The electronics of a round delivery robot stand on this deck, which also carries the shelves above; 300 a year. From the robot's axis, x to the rear, in mm:

Four posts with M20 ends hold it at radius 182, at 0, 90, 180 and 270 degrees. Four columns tapped M6 stand on it at (±155, ±85), each pressing with up to 270 N. A ceiling panel lies flat underneath, with M3 screws at (±100, ±170); its rim turns up round the deck, at an inside radius of 239.7 above a 4 mm bend. A lidar 77 square, with 10 mm corners, hangs down through the middle, from M3 standoffs at (±48, ±48).

M3 standoffs also carry two boards: at (118, 0) with holes at (±35, ±67) and (±35, 0), and at (-118, 0) with holes at (±35, ±53) and (±35, 0). M4 screws hold two units at (0, ±112), with holes at (±70, ±35); two brackets at radius 210, 28 to each side of the ±17 degree lines; and cover lugs at radius 226, at 45, 135, 225 and 315 degrees. The wall's inside radius is 246.

Thirty-two screws and standoffs land here from above, and nobody can hold a nut under them once the ceiling is on. So the plate itself takes the threads. At 6 mm it gives M3 two diameters and M4 one and a half.

The same thickness carries the shelves. A column stands about 89 mm from one post and 183 from the next, so 270 N bends the plate by about 16 N m, or 27 MPa in a strip 100 mm wide. Aluminium keeps this nearly full disc at about 2.6 kg.

The plate is laser cut, with threads and countersinks drilled in a jig. The column screws are countersunk from below, because the ceiling lies flat there. A square hole of 81 mm with 8 mm corners leaves 2 mm round the lidar. The posts' ends pass 20.4 mm holes. The radius of 233 mm reaches past the cover lugs' screws and stays 13 mm off the wall, and 6.7 mm inside the ceiling's rim.

CAD program (FreeCAD, mm):

```python
"""Upper deck."""

import FreeCAD as App
import Part
from FreeCAD import Vector
from math import cos, radians, sin

LUG_R = 226
UPPER_LUGS = (45, 135, 225, 315)
VENT_ANGLE = 17


def mirrored(x, y):
    return [(x, y), (-x, y), (-x, -y), (x, -y)]


def polar(r, angles):
    return [(r * cos(radians(a)), r * sin(radians(a))) for a in angles]


def about(centre, points):
    return [(centre[0] + x, centre[1] + y) for x, y in points]


WAIST_COLUMNS = mirrored(155, 85)
DECK_R = 233
DECK_T = 6
POST_R = 182
POSTS = polar(POST_R, (0, 90, 180, 270))
POST_THREAD = 20
CEILING_SCREWS = mirrored(100, 170)
POWER_BOARD = (80, 144)
CONTROL_BOARD = (80, 116)
BOARD_EDGE = 5
POWER_AT, CONTROL_AT, DRIVER_AT, COMPUTER_AT = (118, 0), (-118, 0), (0, -112), (0, 112)
UNIT_HOLES = mirrored(70, 35)
LIDAR_BASE = (77, 15)
LIDAR_STANDOFFS = mirrored(48, 48)
PANEL_R = 240
PANEL_SCREWS = [(-30, -28), (-30, 28)]
CLEARANCE = {3: 3.4, 4: 4.5, 5: 5.5, 6: 6.6, 8: 9}
SINK = 2.24  # ISO 10642: the head over the thread's diameter


def turned_to(points, angle):
    return [(x * cos(radians(angle)) - y * sin(radians(angle)), x * sin(radians(angle)) + y * cos(radians(angle))) for x, y in points]


def board_holes(size):
    x, y = size[0] / 2 - BOARD_EDGE, size[1] / 2 - BOARD_EDGE
    return [*mirrored(x, y), (-x, 0), (x, 0)]


PANEL_FEET = [p for a in (-VENT_ANGLE, VENT_ANGLE) for p in turned_to(about((PANEL_R, 0), PANEL_SCREWS), a)]
UNIT_FEET = about(DRIVER_AT, UNIT_HOLES) + about(COMPUTER_AT, UNIT_HOLES)
BOARD_FEET = about(POWER_AT, board_holes(POWER_BOARD)) + about(CONTROL_AT, board_holes(CONTROL_BOARD))
UPPER_DECK_HOLES = [("sunk under", 6, WAIST_COLUMNS), ("tap", 4, PANEL_FEET + UNIT_FEET + polar(LUG_R, UPPER_LUGS)),
                    ("tap", 3, BOARD_FEET + LIDAR_STANDOFFS + CEILING_SCREWS)]


def screw_holes(part, holes, top, bottom=0):
    """Cuts a table of screw holes through the part."""
    cutters = []
    for kind, d, places in holes:
        radius = (d if kind == "tap" else CLEARANCE[d]) / 2
        for x, y in places:
            cutter = Part.makeCylinder(radius, top - bottom + 2, Vector(x, y, bottom - 1))
            if kind == "sunk under":
                head = SINK * d / 2
                # 90 degree countersink: as deep as its radius
                cutter = cutter.fuse(Part.makeCone(head, 0, head, Vector(x, y, bottom)))
            cutters.append(cutter)
    return part.cut(cutters)


def upper_deck_plate(thickness):
    plate = Part.makeCylinder(DECK_R, thickness)
    side = LIDAR_BASE[0] + 4
    window = Part.makeBox(side, side, thickness + 2, Vector(-side / 2, -side / 2, -1))
    corners = [e for e in window.Edges if e.BoundBox.ZLength > thickness]
    window = window.makeFillet(8, corners)
    posts = [Part.makeCylinder((POST_THREAD + 0.4) / 2, thickness + 2, Vector(x, y, -1)) for x, y in POSTS]
    return plate.cut([window] + posts)


thickness = DECK_T
holes = UPPER_DECK_HOLES

part = upper_deck_plate(thickness)
part = screw_holes(part, holes, thickness)

result = part.removeSplitter()
Part.show(result)
```
